When a motor on a palletizing robot's turning axis is changed, the fitter must find the axis' zero again with nothing but a straightedge. This part gives the fixed edge on the base.

Datum: the midpoint between two M6 threads in the flat top of the base's connector box. The threads lie 40 mm apart on a line that runs parallel to the robot's centreline.
- The mark to be met is a 4 mm hole in the turret's rim, 120 mm toward the turning axis, 20 mm to one side and 96 mm up.
- The turret's underside sweeps past 75 mm above the box.
- Zero should be found within about 0.1°.
- No working load, but people will step on it and knock it.
- 200 a year.

A straightedge needs a flat upright face in line with the hole, so the part is an angle: a foot on the box and a leg 20 mm to the side. Laser-cut and bent DC01 sheet, 3.04 mm thick, gives that with one bend and stands a knock.

The leg's outer face lies 20.08 mm from the line of the screws, so a straightedge held against it points at the middle of the hole. The leg is 70 mm long, for a steady rest. It rises to a peak 39 mm above the box on the side toward the turret, and stays 36 mm below the sweeping underside. Left sharp, the peak would be a point of about 100°, which can cut whoever steps on it or knocks it. So the leg's three upper corners are rounded to 5 mm, and the outline's cut edges are broken by 0.5 mm on both sides of the sheet.

Two 6.6 mm holes take the M6 screws. Their play of 0.3 mm each way could tilt the edge by 0.6 in 40, which is 1.8 mm at the mark 120 mm away. So the bracket is lined up with the straightedge while the axis stands at its zero, and only then screwed tight. The inside bend radius equals the sheet's thickness. Dark grey paint finishes it.

The model, in build123d:

```python
"""Zero bracket."""

import math
from collections import namedtuple
from build123d import *

LEAD_IN = 1  # chamfer at the mouth of each seat, and on the open rims of a casting's machined faces
SEAL_LEAD, SEAL_LEAD_ANGLE = 1.5, 30  # the gentler chamfer of a bore that takes an O-ring, a seal or the cable tube
PITCH = {3: 0.5, 4: 0.7, 5: 0.8, 6: 1, 8: 1.25, 10: 1.5, 12: 1.75, 16: 2, 20: 2.5}
CLEAR = {3: 3.4, 4: 4.5, 6: 6.6, 8: 9, 10: 11, 12: 13.5, 16: 17.5, 20: 22}
FRONT = (-1, 0, 0)


def facing(at, out):
    return Plane(origin=at, z_dir=out).location


def turned(profile, arc=360):
    """The solid that a closed profile of (radius, z) sweeps about Z."""
    with BuildPart() as solid:
        with BuildSketch(Plane.XZ):
            Polygon(*profile, align=None)
        revolve(axis=Axis.Z, revolution_arc=arc)
    return solid.part


def bored(seat):
    """What the machine takes out at a seat."""
    profile, top = [(0, 0.5)], 0
    for k, (d, depth) in enumerate(seat.steps):
        if k in seat.gentle:
            profile += [(d / 2 + SEAL_LEAD, 0.5)] * (k == 0) + [(d / 2 + SEAL_LEAD, top), (d / 2, top - SEAL_LEAD / math.tan(math.radians(SEAL_LEAD_ANGLE)))]
        else:
            profile += [(d / 2, top)] if k else [(d / 2 + LEAD_IN + 0.5, 0.5), (d / 2, -LEAD_IN)]
        if seat.groove and -top <= seat.groove[1] < depth:
            across, start, width = seat.groove
            profile += [(d / 2, -start), (across / 2, -start), (across / 2, -start - width), (d / 2, -start - width)]
        profile.append((d / 2, top := -depth))
    return facing(seat.at, seat.out) * turned([*profile, (0, top)])


def full_depth(hole):
    """How far tap or reamer goes: a tap runs two pitches past a through hole."""
    return hole.depth + (2 * (hole.pitch or PITCH[hole.d]) if hole.kind == "tap through" else 0)


def drill_size(hole):
    """Diameter and depth of the drill that makes a hole."""
    pitch = hole.pitch or PITCH.get(hole.d)
    if hole.kind.startswith("tap"):
        return round(hole.d - pitch + 0.01, 1), full_depth(hole) + 2 * pitch
    return (hole.d - 0.2, hole.depth) if hole.kind == "ream" else (hole.d, hole.depth)


def drilled(hole):
    d, depth = drill_size(hole)
    profile = [(0, -1), (hole.d / 2, -1), (hole.d / 2, full_depth(hole))]
    if hole.kind.startswith("tap"):
        profile += [(d / 2, full_depth(hole)), (d / 2, depth)]
    return facing(hole.at, hole.along) * turned([*profile, (0, depth + 0.3 * d)])


def machine(seats=(), holes=()):
    """Takes seats and holes out of the piece that is being built."""
    for cuts in ([bored(s) for s in seats if s.steps], [drilled(h) for h in holes]):
        if cuts:
            add(cuts, mode=Mode.SUBTRACT)


BRACKET_BOLTS = [(400, -22), (440, -22)]
SHEET = 3.04


def shifted(points, by):
    return [(x + by[0], y + by[1]) for x, y in points]


Bracket = namedtuple("Bracket", "half foot holes hole_d leg posts")
BRACKET_AT, BEND_R = (420, -22), SHEET
LEG_CORNER, CUT_EDGE = 5, 0.5  # people step on the leg and knock it: the radius of its upper corners, and the chamfer on the outline's cut edges
ZERO_BRACKET = Bracket(35, (-14, 12), shifted(BRACKET_BOLTS, (-BRACKET_AT[0], -BRACKET_AT[1])), CLEAR[6], [(-35, 0), (35, 0), (35, 12), (-22, 34), (-35, 12)], [])
size = ZERO_BRACKET

with BuildPart() as bracket:
    with BuildSketch():
        with Locations((0, sum(size.foot) / 2)):
            Rectangle(2 * size.half, size.foot[1] - size.foot[0])
        with Locations(*size.holes):
            Circle(size.hole_d / 2, mode=Mode.SUBTRACT)
    extrude(amount=SHEET)
    revolve(bracket.faces().sort_by(Axis.Y)[0], Axis((0, size.foot[0], SHEET + BEND_R), FRONT), 90)
    with BuildSketch(Plane.XZ.offset(BEND_R - size.foot[0])):
        Polygon(*[(x, z + SHEET + BEND_R) for x, z in size.leg], align=None)
        fillet(vertices().sort_by(Axis.Y)[2:], LEG_CORNER)
    extrude(amount=SHEET)
    # from the foot's far corners the chamfer follows the outline round the leg, on both sides of the sheet
    chamfer([e for e in bracket.edges() if max(v.Y for v in e.vertices()) > size.foot[1] - 0.01 and e.length > SHEET + 0.01], CUT_EDGE)
    machine(holes=size.posts)

result = bracket.part
```
